This part joins a spraying drone's arm tube to its folding hinge. Datum: x outward from the pivot, z up from the tube's axis.

The hinge fork's cheeks are 38.4 mm apart. M5 pivot screws enter from both sides at x 0, z −8, and reach 7.9 mm in. The fork's roof is at z 22, ends at x 31 and has 5.5 mm inside radii; its back wall is at x −12.5. A hard O-ring, 15 × 2.5 mm, rubs on each cheek as a brake. An upright M6 stud stands at x 26.

The tube, 32 mm outside, starts at x 34. A bolt with a 6 mm shank, 35 mm long, crosses it at x 56.

The rotor lifts with 95 N at x 490, and the roof must take that. The arm swings down 90°. A cable harness passes through the middle at every angle. A snap-in plastic liner, 19.9 mm outside, grips a 14 mm wall just before the tube and keeps the harness off the metal's edges. 360 a year, in chemical mist.

Thrust turns the arm upward, so a flat top at z 22 seats against the fork's roof. The force there is at least 95 × 490 / 31 = 1.5 kN. The upper edges are chamfered 5.5 mm, or the roof's radii would hold the flat off its seat.

Milled 6061-T6 suits the close faces and bores, and is anodised against the mist. The body is 38 mm wide, 0.2 mm clear of each cheek. A 22 mm slot splits it into two 8 mm ears, each tapped for its own pivot screw, so the harness runs between them. It goes on through a 20 mm hole set 3.5 mm low, which leaves 15.5 mm of thread for the stud. A ring groove 1.7 mm deep in each ear holds the brake.

The tube sits 40 mm deep in a 32.1 mm bore, with room for adhesive. The nose round it is 36 mm across; at its root 95 × 454 mm gives 26 MPa. The ears are rounded at 12 mm and pass the back wall by 0.5 mm.

The model, in CadQuery:

```python
"""Arm socket."""

import math

import cadquery as cq

LEAD_IN = 0.5
HUB_GAP = 54
TUBE_SEAT = 32.1
PIVOT_Z = -8
ROOF_R = 5.5
SOCKET_W, SOCKET_TOP, EAR_R, EAR_GAP = 38, 22, 12, 22
SOCKET_BROW, SOCKET_THROAT, SOCKET_SEAT, SOCKET_SHOULDER, SOCKET_END = 16, 20, 34, 36, 74
NOSE_D, SOCKET_CHAMFER, CABLE_WAY_D, CABLE_WAY_Z = 36, ROOF_R, 20, -3.5
CROSS_BOLT_X = 56
CROSS_HOLE = 6.1
KNOB_X = 26
BRAKE_RING, BRAKE_GROOVE = (15, 2.5), (3.3, 1.7)  # a hard O-ring in each ear rubs on the cheek: 3 N m a fold

belly, half = PIVOT_Z - EAR_R, SOCKET_W / 2
nape = (EAR_R * math.cos(math.radians(132)), PIVOT_Z + EAR_R * math.sin(math.radians(132)))
part = (
    cq.Workplane("XZ")
    .moveTo(0, belly)
    .threePointArc((-EAR_R, PIVOT_Z), nape)
    .lineTo(SOCKET_BROW, SOCKET_TOP)
    .lineTo(SOCKET_SHOULDER, SOCKET_TOP)
    .lineTo(SOCKET_SHOULDER, belly)
    .close()
    .extrude(half, both=True)
)
# the upper edges clear the yoke's inside radii
part = part.cut(
    cq.Workplane("YZ")
    .pushPoints([(half, SOCKET_TOP), (-half, SOCKET_TOP)])
    .polygon(4, 2 * SOCKET_CHAMFER)
    .extrude(SOCKET_SHOULDER)
)
part = part.union(
    cq.Workplane("YZ", origin=(SOCKET_SHOULDER, 0, 0))
    .circle(NOSE_D / 2)
    .extrude(SOCKET_END - SOCKET_SHOULDER)
)
part = (
    part.copyWorkplane(cq.Workplane("YZ", origin=(SOCKET_END, 0, 0)))
    .cskHole(TUBE_SEAT, TUBE_SEAT + 2 * LEAD_IN, 90, depth=SOCKET_END - SOCKET_SEAT)
)
part = part.cut(cq.Workplane("XY").box(2 * SOCKET_THROAT, EAR_GAP, HUB_GAP))
part = part.cut(
    cq.Workplane("YZ").center(0, CABLE_WAY_Z).circle(CABLE_WAY_D / 2).extrude(SOCKET_SEAT)
)
part = part.cut(cq.Workplane("XZ").center(0, PIVOT_Z).circle(2.5).extrude(half, both=True))
part = part.cut(
    cq.Workplane("XZ").center(CROSS_BOLT_X, 0).circle(CROSS_HOLE / 2).extrude(half, both=True)
)
for face in (half, -half):
    part = part.cut(
        cq.Workplane("XZ", origin=(0, -face, PIVOT_Z))
        .circle((sum(BRAKE_RING) + BRAKE_GROOVE[0]) / 2)
        .circle((sum(BRAKE_RING) - BRAKE_GROOVE[0]) / 2)
        .extrude(BRAKE_GROOVE[1], both=True)
    )
part = part.cut(cq.Workplane("XY").center(KNOB_X, 0).circle(3).extrude(SOCKET_TOP))

result = part
```
